This wheel makes the first reduction in a drum motor, 44:12, from 1,385 rpm. Datum is its lower face.

- Rotor pinion: 12 teeth, module 1, 15° right-hand, profile shift +0.3, from 2 mm below the datum to 13 mm above. Centre distance is 28.99 mm.
- Its own shaft: 14.02 mm seat with a 5 × 5 × 12 key, sunk 3 mm. A circlip holds the wheel at the datum; a pinion 20 mm across stops it at 14 mm.
- Drum shell: turns round the motor's axis with a 107 mm bore.
- Next gear shaft: 30.41 mm from the wheel's axis. It is 12 mm thick up to 13.7 mm above the datum and 17 mm from there on.

The teeth carry 2.07 N m/6.21 mm = 333 N all day, and about 780 N in a jam. Food-grade oil, 20,000 hours, either direction. 3,000 a year.

Forty-four teeth of module 1 at 15° left-hand give the ratio and fit the centre distance: (12 + 44)/(2 cos 15°) = 28.99 mm. A profile shift of −0.3 balances the pinion's +0.3.

The wheel is then 46.95 mm over its tips, and room is tight on both sides: 53.5 − 28.99 − 23.47 = 1.0 mm to the turning shell, and 30.41 − 23.47 − 6 = 0.9 mm to the next shaft.

That shaft thickens at 13.7 mm, where full-width teeth would hit it. So the teeth are 12 mm wide, and only a hub of 24 mm diameter goes on to the stop at 14 mm. The teeth stay inside the pinion's width.

The 14 mm bore is 0.02 mm tight on its seat, and the key takes the torque. In a jam that is 780 N × 22.8 mm = 17.8 N m, or about 180 MPa on the key's 7 × 2 mm of straight side.

It is 16MnCr5, hobbed and case-hardened for the long life of the flanks, then ground in the bore.

CAD program (CadQuery, mm):

```python
"""Input wheel."""

from math import acos, atan, cos, degrees, pi, radians, sin, sqrt, tan
import cadquery as cq

INPUT_KEY = (5, 5, 12, 3)
KEY_PLAY = 0.3
INPUT_WHEEL = (44, 1, -15, -0.3, 12)
PRESSURE_ANGLE = 20
BACKLASH = 0.08
INPUT_BORE = 14
INPUT_L = 14
WHEEL_WALL = 5


def polar(r, angle):
    return r * cos(radians(angle)), r * sin(radians(angle))


def pitch_d(gear):
    return gear[0] * gear[1] / cos(radians(gear[2]))


def twist(gear, length):
    return degrees(2 * length * tan(radians(gear[2])) / pitch_d(gear))


def keyway_top(key, bore):
    return bore / 2 - key[3] + key[1] + KEY_PLAY


def flank(gear, addendum, dedendum, thinned):
    """One flank of an involute tooth from root to tip, as (radius, degrees from the tooth's middle)."""
    count, module, helix, shift, _ = gear
    r, angle = pitch_d(gear) / 2, atan(tan(radians(PRESSURE_ANGLE)) / cos(radians(helix)))
    base, root, tip = r * cos(angle), r + module * (shift - dedendum), r + module * (shift + addendum)
    half = (pi / 2 + 2 * shift * tan(radians(PRESSURE_ANGLE))) / count - thinned / (2 * r) + tan(angle) - angle
    radii = [root + (tip - root) * step / 6 for step in range(7)]
    rolls = [acos(min(1, base / radius)) for radius in radii]
    return [(radius, degrees(half - tan(roll) + roll)) for radius, roll in zip(radii, rolls)]


def teeth(gear):
    count, width = gear[0], gear[4]
    side = flank(gear, 1, 1.25, BACKLASH)
    (root, root_angle), (tip, tip_angle) = side[0], side[-1]
    section = cq.Workplane("XY").moveTo(*polar(root, -root_angle))
    for middle in [360 * n / count for n in range(count)]:
        section = (
            section
            .spline([polar(r, middle - a) for r, a in side[1:]], includeCurrent=True)
            .threePointArc(polar(tip, middle), polar(tip, middle + tip_angle))
            .spline([polar(r, middle + a) for r, a in reversed(side[:-1])], includeCurrent=True)
            .threePointArc(
                polar(root, middle + 180 / count),
                polar(root, middle + 360 / count - root_angle),
            )
        )
    return section.close().twistExtrude(width, twist(gear, width))


def wheel_hub(gear, bore, length):
    r, width = bore / 2 + WHEEL_WALL, gear[4]
    fillet, chamfer = 1, 0.4
    middle = fillet * (1 - sqrt(0.5))
    return (
        cq.Workplane("XZ")
        .moveTo(0, 0)
        .lineTo(r + fillet, 0)
        .lineTo(r + fillet, width)
        .threePointArc((r + middle, width + middle), (r, width + fillet))
        .lineTo(r, length - chamfer)
        .lineTo(r - chamfer, length)
        .lineTo(0, length)
        .close()
        .revolve(360, (0, 0, 0), (0, 1, 0))
    )


gear = INPUT_WHEEL
key = INPUT_KEY
bore = INPUT_BORE
length = INPUT_L

keyway = cq.Workplane("XY").box(keyway_top(key, bore), key[0], length, centered=(False, True, False))

result = (
    teeth(gear)
    .union(wheel_hub(gear, bore, length))
    .faces(">Z").workplane(origin=(0, 0, length)).hole(bore)
    .faces(">Z").edges(cq.selectors.RadiusNthSelector(0)).chamfer(0.5)
    .cut(keyway)
)
```
